When a hydraulic cylinder lifts, this part stands between its rod and the load, which may be rough or slippery steel, and passes on 491 kN, with up to 20 kN sideways. The rod's end is a flat ring, 43.9 mm inside and 64.8 mm outside. From that face down, a 1-11/16-8 UN socket (39.4 mm at the thread's crests) runs 35.2 mm deep, and a 3/8-16 UNC hole on the axis starts at its floor. The socket's thread must come to no harm, and users take the part off to fit a pulling clevis. It lives outdoors; 1,500 a year are wanted.

Rough steel at 491 kN would bruise a soft face, so the cap is turned from quenched and tempered 42CrMo4 and blackened. It is 66.7 mm across and 13.4 mm thick, and rests on the rod's end ring.

A 38.5 mm spigot, 12 mm long, centres it in the socket. It clears the thread by almost 0.5 mm all round. The spigot also thickens the cap where it spans the open socket.

One long socket screw reaches the hole below. Its head sits in a counterbore 11.5 mm deep, 2 mm under the top, so the load never touches it. Four round-bottomed grooves, 0.7 mm deep, give the face some grip on a slippery load. The face left between them is about 1,700 mm², so it sees 289 MPa at full push.

The model, in CadQuery:

```python
"""Load cap."""

import cadquery as cq

INCH = 25.4
ROD_NOMINAL = 66.7
EDGE = 0.5
CAP_T, CAP_EDGE = 13.4, 1.2
CAP_SPIGOT_D, CAP_SPIGOT_L = 38.5, 12
CAP_HOLE_D, CAP_BORE_D, CAP_BORE_DEPTH = 10.3, 16, 11.5
GROOVE_RADII = [13.2 + 4.8 * i for i in range(4)]
GROOVE_BALL, GROOVE_DEPTH = INCH / 8, 0.7

cap = (
    cq.Workplane("XY")
    .circle(ROD_NOMINAL / 2)
    .extrude(CAP_T)
    .faces(">Z").edges().chamfer(CAP_EDGE)
    .faces("<Z").edges().chamfer(EDGE)
)

spigot = (
    cq.Workplane("XY")
    .circle(CAP_SPIGOT_D / 2)
    .extrude(-CAP_SPIGOT_L)
    .faces("<Z").edges().chamfer(CAP_EDGE)
)

grooves = (
    cq.Workplane("XZ")
    .pushPoints([(radius, CAP_T - GROOVE_DEPTH + GROOVE_BALL / 2) for radius in GROOVE_RADII])
    .circle(GROOVE_BALL / 2)
    .revolve(360, (0, 0, 0), (0, 1, 0))
)

result = (
    cap.union(spigot)
    .faces(">Z").workplane(origin=(0, 0, CAP_T))
    .cboreHole(CAP_HOLE_D, CAP_BORE_D, CAP_BORE_DEPTH)
    .cut(grooves)
)
```
